- Carries the two bearings of a roller turret in a tool changer gearbox, and goes in with them from outside.
- Datum: its outer face, flush with the case; depths run inward.
- Case: pocket 144.6 mm across, 16 deep, then a 104 mm bore to 60 deep. Two neighbouring case faces lie 62 mm from the axis.
- Taper roller bearings 55 × 90 × 23 at 14–37 and 67–90 mm, outer rings' backs facing each other.
- Grease seal 70 × 90 × 10 at 91–101 mm.
- Sensor tube on the outer face: flange 118 mm, sealed spigot 90 × 10 mm, four M5 screws on a 104 mm circle, one toward each of those two case faces.
- Cam: 260 mm across, 52 thick, its rim hollowed to a 36 mm radius about the turret's axis; its own axis is square to the turret's, 160 mm aside and 165 mm deep.
- Load: 1.46 kN sideways from the rollers, 165 mm deep.
- Grease within, oil around it. Yearly need: 300.

Rollers far in front of the bearings load the inner one most. The bearings' load centres lie about 20 mm from the outer rings' backs, at 17 and 87 mm deep, so it takes about 1,460 × 148 / 70 = 3.1 kN, and the two seats have to be in line. I turn the cartridge from C45 and bore both 90 mm seats in one chucking. An 82 mm land between them, 30 mm long, backs both outer rings.

The spigot, 103.92 mm, has its O-ring groove at 44 to 48 mm. That is inside the case's bore and over the land, where 8.6 mm of wall remains; over a bearing it would be 4.6.

From 90 mm inward the nose is only 98 mm across. At the full 104 it would strike the cam's rim; now it clears it by nearly 2 mm.

The flange is 16 mm thick, with two flats at 62 mm, flush with the case. Its five M6 screws avoid the flats, and their heads are sunk because the sensor tube's flange reaches right up to them. A short cone at the outer bore eases in the tube's O-ring.

The model, in OpenSCAD:

```openscad
// Turret cartridge.

$fn = 96;
TURNED_FN = 288;  // facets of the large turned faces
eps = 0.01;

CASE_H = 177;
AXIS_Z = 115;
TURRET_BEARING = [55, 90, 23, 23, 17.5, 8, 24];
TURRET_SPAN = [14, 90];
TURRET_GREASE_SEAL = [70, 90, 10];
TURRET_NOSE = [98, TURRET_SPAN[1] + 1 + TURRET_GREASE_SEAL[2]];
SLIP = 0.08;  // H8/f7 on the spigots
LEAD_IN = 2;  // the cone at the mouth of their bores
TURRET_FLANGE = 144;
TURRET_FLANGE_T = 16;
TURRET_SPIGOT = 104;
TURRET_SCREW_R = 64;
TURRET_SCREWS = [45, 135, 195, 255, 315];
TURRET_FLANGE_FLAT = CASE_H - AXIS_Z;
TUBE_SCREW_R = 52;
TUBE_SCREWS = [0:90:270];
PITCHES = [[4, 0.7], [5, 0.8], [6, 1], [8, 1.25], [10, 1.5], [12, 1.75]];

// Steps of the groove for a 3 mm O-ring that begins at z on a spigot of d.
function seal_groove(d, z) = [[d, z], [d - 4.8, z + 4]];

// Each contour is its starting z, then [diameter, end z] of every step.
TURRET_OUTSIDE = [
    0,
    [TURRET_FLANGE, TURRET_FLANGE_T],
    each seal_groove(TURRET_SPIGOT - SLIP, 44),
    [TURRET_SPIGOT - SLIP, TURRET_SPAN[1]],
    TURRET_NOSE
];
TURRET_BORE = [
    0,
    [90, TURRET_SPAN[0] + TURRET_BEARING[2]],
    [82, TURRET_SPAN[1] - TURRET_BEARING[2]],
    [90, TURRET_NOSE[1]]
];

// Chamfer of step k at its corner with step n; none at an inner corner.
function chamfer(steps, k, n, way) =
    let (drop = n < 1 || n >= len(steps) ? 9 : way * (steps[k][0] - steps[n][0]) / 2)
    drop > 0.45 ? min(0.5, drop) : 0;

// [radius, z] along a stepped outside (way 1) or bore (way -1), its sharp corners chamfered.
function contour(steps, way = 1) = [
    for (k = [1:len(steps) - 1])
        let (
            d = steps[k][0],
            z = k == 1 ? steps[0] : steps[k - 1][1],
            end = steps[k][1],
            first = chamfer(steps, k, k - 1, way),
            last = chamfer(steps, k, k + 1, way)
        )
        each [
            if (first > 0) [d / 2 - way * first, z],
            [d / 2, z + first],
            [d / 2, end - last],
            if (last > 0) [d / 2 - way * last, end]
        ]
];

function reversed(points) = [for (k = [len(points) - 1:-1:0]) points[k]];

module turned(outside, bore) {
    rotate_extrude($fn = TURNED_FN)
        polygon(concat(contour(outside), reversed(contour(bore, -1))));
}

// A hole from z = 0 upward.
module drill(d, deep) {
    translate([0, 0, -eps])
        cylinder(d = d, h = deep + eps);
}

module tap(d, deep) {
    pitch = lookup(d, PITCHES);
    drill(d, deep);
    drill(d - pitch, deep + 2 * pitch);
}

// The 30 degree cone that eases an O-ring into a bore of d whose mouth is at z = 0.
module lead_in(d) {
    translate([0, 0, -eps])
        cylinder(r1 = d / 2 + (LEAD_IN + eps) * tan(30),
                 r2 = d / 2 - eps * tan(30),
                 h = LEAD_IN + 2 * eps, $fn = TURNED_FN);
}

// Places on a bolt circle for screws that go in toward +z; the angles run anticlockwise as seen on their heads.
module circle_of(r, angles) {
    for (a = angles)
        rotate([0, 0, -a])
            translate([r, 0, 0])
                children();
}

module cartridge() {
    difference() {
        intersection() {
            turned(TURRET_OUTSIDE, TURRET_BORE);
            // flats, flush with the case's side and top
            translate([TURRET_FLANGE_FLAT - 200, -TURRET_FLANGE_FLAT, -150])
                cube([200, 200, 300]);
        }
        lead_in(TURRET_BEARING[1]);
        circle_of(TURRET_SCREW_R, TURRET_SCREWS) {
            drill(11, 7);
            drill(6.6, TURRET_FLANGE_T + eps);
        }
        circle_of(TUBE_SCREW_R, TUBE_SCREWS)
            tap(5, 11.5);
    }
}

cartridge();
```
